- One of a pair that crushes cut fruit, in pieces of about 30 mm, into pulp. They turn against each other at up to 70 turns a minute, on axes 80 mm apart; one can spring back by 4 mm.
- Equal gears with 20 teeth keep the two in step. Pips of 3 mm must pass whole.
- Datum, the middle of its length: housing walls have their inner faces at 94 mm each side, with notches that leave room for 35 mm diameter. Bearings begin at 110 mm.
- Each end carries a 16 mm stainless shaft or pin, pressed in 45 mm deep. The front one is h9 bar, knurled to grip the seat; the rear one is a plain dowel pin, ISO 2338.
- Jam: 30 N·m, through the front shaft.
- No hollow may hold juice. Fruit acid, hosing.
- One design for both; 6,000 a year.

Smooth rollers of this size would need a friction coefficient of about 0.9 to draw in a 30 mm piece, so the surface has to hook it. An extruded section gives the flutes for nothing: aluminium 6063-T6, sawn, turned at the ends and anodised.

The diameter is 77 mm, so lands can't come closer than 3 mm on 80 mm centres. There are 20 flutes, one per gear tooth, so the pair is timed alike whichever teeth mesh. They are 4 mm deep with round floors, and their edges have a 1 mm radius, so they rinse clean.

The fluted part is 184 mm long and clears the walls by 2 mm each side. Necks of 32 mm diameter pass through the notches and end 0.3 mm short of the bearings.

The roller is solid between two blind seats, reamed to 15.97 mm and 46 mm deep. Around each seat the neck leaves 8 mm of metal to stand the pressing.

CAD program (FreeCAD, mm):

```python
"""Roller. Solid between its two seats, so that no hollow or gap holds juice."""

from math import radians, tan
import FreeCAD as App
import Part
from FreeCAD import Vector

ROLLER_D, ROLLER_L, FLUTE_R, FLUTE_DEPTH = 77, 184, 4.5, 4  # the lands stay 3 apart, however they meet
NECK_D, NECK_Y = 32, 109.7
SEAT_D = 15.97
SEAT_L = 45
SEAT_DRILL = 15.5
SEAT_REAMED = SEAT_L + 1
SEAT_DRILLED = SEAT_L + 2
ROLLER_TEETH = 20
FLUTES = ROLLER_TEETH  # so the rollers are in step whichever teeth mesh

ORIGIN, Z = Vector(0, 0, 0), Vector(0, 0, 1)


def fluted_body():
    flute = Part.makeCylinder(
        FLUTE_R, ROLLER_L, Vector(ROLLER_D / 2 - FLUTE_DEPTH + FLUTE_R, 0, -ROLLER_L / 2)
    )
    flutes = [flute.rotated(ORIGIN, Z, i * 360 / FLUTES) for i in range(FLUTES)]
    body = Part.makeCylinder(ROLLER_D / 2, ROLLER_L, Vector(0, 0, -ROLLER_L / 2)).cut(flutes)
    land_edges = [e for e in body.Edges if e.BoundBox.ZLength > ROLLER_L / 2]
    return body.makeFillet(1, land_edges).rotated(ORIGIN, Z, 180 / FLUTES)


seat, drill = SEAT_D / 2, SEAT_DRILL / 2
neck = Part.makeCylinder(NECK_D / 2, 2 * NECK_Y, Vector(0, 0, -NECK_Y))
neck = neck.makeChamfer(0.5, [e for e in neck.Edges if isinstance(e.Curve, Part.Circle)])
roller = neck.fuse(fluted_body())

depths = [(0, 0), (seat + 0.5, 0), (seat, 0.5), (seat, SEAT_REAMED), (drill, SEAT_REAMED), (drill, SEAT_DRILLED), (0, SEAT_DRILLED + drill * tan(radians(31)))]
for end in (1, -1):
    points = [Vector(r, 0, end * (NECK_Y - depth)) for r, depth in depths]
    profile = Part.Face(Part.makePolygon(points + points[:1]))
    bore = profile.revolve(ORIGIN, Z, 360)
    roller = roller.cut(bore)

result = roller
Part.show(result)
```
